**Needed:** a holder on a robot's side wall from which its arm takes tools by itself, and puts them back.

- Wall: upright, with M5 rivet nuts in one level row at y = 0, 115 and 179 mm.
- Two places for tools. Each tool hangs by a plate 58 × 88 × 8 mm, long side along the wall, with two Ø6.5 holes 76 mm apart.
- Under its plate a tool is at most 58 mm wide along the wall and 22 mm deep, but for four screw heads right under the plate, 38 mm over all, a hose fitting on the side away from the wall, to 26 mm from the tool's axis and 15 mm below the plate, and two 3 mm hoses on the side toward it, up to 38 mm from the tool's axis and about 7 mm to either side of it.
- The arm's coupling, Ø56, comes down from above; its nose enters the tool by 14 mm. The tool's axis is 58 mm from the wall.
- Beside the coupling, away from the wall, the arm carries a distance sensor and lights. Once a tool is coupled they hang lower than its plate: the sensor from 23 mm off the tool's axis, the lights from 18 mm, but these at least 51 mm below the plate.
- The arm lifts a tool a few millimetres, then draws it straight away from the wall.
- Someone may lean on it: 200 N downward, anywhere.
- The robot's wheels stand out 125 mm from the wall; the rack should not pass them.

Indoors, 10 a year.

Lift and draw away: that motion asks for a fork that is open in front. Both forks are cut from one 10 mm plate of 6061 by laser, so they stay level with each other. Screw holes and pin holes follow in a jig.

Each fork has a 62 mm gap for the 58 mm tool and two prongs, 16 wide and 62 long. Dowels pressed in at ±38 mm fit the tool plate's holes. If all 200 N hang on one prong's tip, 12.4 N·m on 267 mm³ makes 47 MPa. The prongs end 80 mm from the wall, well inside the wheels. That is 22 mm past the tool's axis: just short of the arm's sensor, but 4 mm over its lights. So without a tool the arm must come in and leave by the front, with its lights under the prongs: more than 14 mm above the height at which it couples, for its nose, and less than 51 − 15 = 36 mm, for the tool's hose fitting. Straight down from higher up, or straight up from a tool put back, the lights would strike the fitting or the prongs' tips.

The forks stand at y = 0 and 179, so each has a screw straight behind it, whose head stands between a tool's two hoses. The screws run through the 18 mm deep back. Its height is the weak spot: it leans on an edge only 5 mm below the screws, so 200 N at a prong's tip pulls them with 200 × 80/5 = 3.2 kN, most of it on the nearest rivet nut. That is to be tested.

The model, in FreeCAD:

```python
"""Tool rack. The wall is the plane x = 230, and the brief's y = 0 lies at y = -242; z points up, with the row of screws at z = 767."""

import FreeCAD as App
import Part
from FreeCAD import Vector

X = Vector(1, 0, 0)
Z = Vector(0, 0, 1)
CLEAR = {3: 3.4, 4: 4.5, 5: 5.5, 6: 6.6, 8: 9, 10: 11}  # ISO 273 medium
DOWEL_FIT = 0.02


def on(way, *points):
    """Seats for screws or holes at these points, with their heads toward way."""
    return [(Vector(*p), way) for p in points]


def grid(xs, ys, z=0):
    return on(Z, *((x, y, z) for x in xs for y in ys))


def both(value):
    return (value, -value)


DECK_X = 230
DECK_Z = 788
DECK_T = 6
TUBE = 30
FRAME_TOP = DECK_Z - DECK_T
LEDGE_MIDDLE = -95
LEDGE_ROW = FRAME_TOP - TUBE / 2
LEDGE_SCREW_YS = [LEDGE_MIDDLE + y for y in (-147, -32, 32, 147)]
RACK_T, RACK_FORKS, RACK_GAP, RACK_PRONG, RACK_BACK, RACK_REACH, TOOL_X, RACK_PIN = 10, LEDGE_SCREW_YS[0::2], 62, 16, 18, 80, 288, 38
RACK_TOP = LEDGE_ROW + RACK_T / 2


def patch(x0, x1, y0, y1, radius=0):
    block = Part.makeBox(x1 - x0, y1 - y0, RACK_T, Vector(x0, y0, RACK_TOP - RACK_T))
    if radius:
        upright = [e for e in block.Edges if e.BoundBox.ZLength > RACK_T / 2]
        block = block.makeFillet(radius, upright)
    return block


def drill(shape, places, d, depth):
    return shape.cut([Part.makeCylinder(d / 2, depth, p, way * -1) for p, way in places])


RACK_PINS = on(Z, *((TOOL_X, y + s, RACK_TOP) for y in RACK_FORKS for s in both(RACK_PIN)))
RACK_SCREWS = on(X, *((DECK_X + RACK_BACK, y, LEDGE_ROW) for y in LEDGE_SCREW_YS[:3]))

wide = RACK_GAP / 2 + RACK_PRONG
rack = patch(DECK_X, DECK_X + RACK_BACK, RACK_FORKS[0] - wide - 22, RACK_FORKS[1] + wide + 10)
for y in RACK_FORKS:
    rack = rack.fuse(patch(DECK_X + 2, DECK_X + RACK_REACH, y - wide, y + wide, 5))
    rack = rack.cut(patch(DECK_X + RACK_BACK, DECK_X + 2 * RACK_REACH, y - RACK_GAP / 2, y + RACK_GAP / 2, 12))
rack = rack.removeSplitter()
rack = drill(rack, RACK_SCREWS, CLEAR[5], RACK_BACK)
rack = drill(rack, RACK_PINS, 6 - DOWEL_FIT, RACK_T)
rack = drill(rack, grid([DECK_X + RACK_BACK / 2], [y - 10 for y in RACK_FORKS], RACK_TOP), 9, RACK_T)

result = rack
Part.show(result)
```
